Design the wiping blade of a robot vacuum's brush roller.

- Job: sweeps fine dust off hard floors between rows of bristles, and gives way to rugs and cables.
- Roller core: 24 mm in diameter, 132 long. A straight groove along it, 1.6 wide, has its bottom 8 mm from the axis.
- Floor: 19 mm below the roller's axis.
- Housing round the roller: inside radius 21 mm.
- End flanges close both ends of the groove.
- Speed: 1,200 rpm, so the tip meets the floor 20 times a second.
- Dust, grit and now and then damp dirt.
- Two in each robot, 120,000 a year.

The blade has to touch the floor on every turn without loading the motor much. It reaches 19.5 mm from the axis, so it overlaps the floor by 0.5 mm, and its tip bends back by about 3 mm to pass. The housing still clears it by 1.5 mm.

Rubber suits this: 7.5 mm stand free above the core and can fold over a cable. The other 4 mm sit in the groove for the glue.

Sheet 1.5 mm thick leaves 0.1 mm for glue in the 1.6 mm groove. The blade is 131 mm long, half a millimetre short at each end, so the end flanges seat on the core and not on rubber.

With constant thickness and a plain outline of 131 x 11.5 mm, a steel-rule die cuts it from sheet and no mould is needed. The corners have a 0.6 mm radius.

The part in FreeCAD (millimetres):

```python
"""Roller blade, lying flat on z = 0. x is the distance from the roller's axis, and y runs along the roller."""

import FreeCAD as App
import Part
from FreeCAD import Vector

ROLLER_Z = 19
BLADE_R = ROLLER_Z + 0.5
CORE_HALF = 66
BLADE_T = 1.5
BLADE_ROOT = 8


def rounded_plate(x0, x1, y0, y1, thickness, radius):
    plate = Part.makeBox(x1 - x0, y1 - y0, thickness, Vector(x0, y0, 0))
    corners = [e for e in plate.Edges if e.BoundBox.ZLength > thickness / 2]
    return plate.makeFillet(radius, corners)


blade = rounded_plate(BLADE_ROOT, BLADE_R, -CORE_HALF + 0.5, CORE_HALF - 0.5, BLADE_T, 0.6)

result = blade
Part.show(result)
```
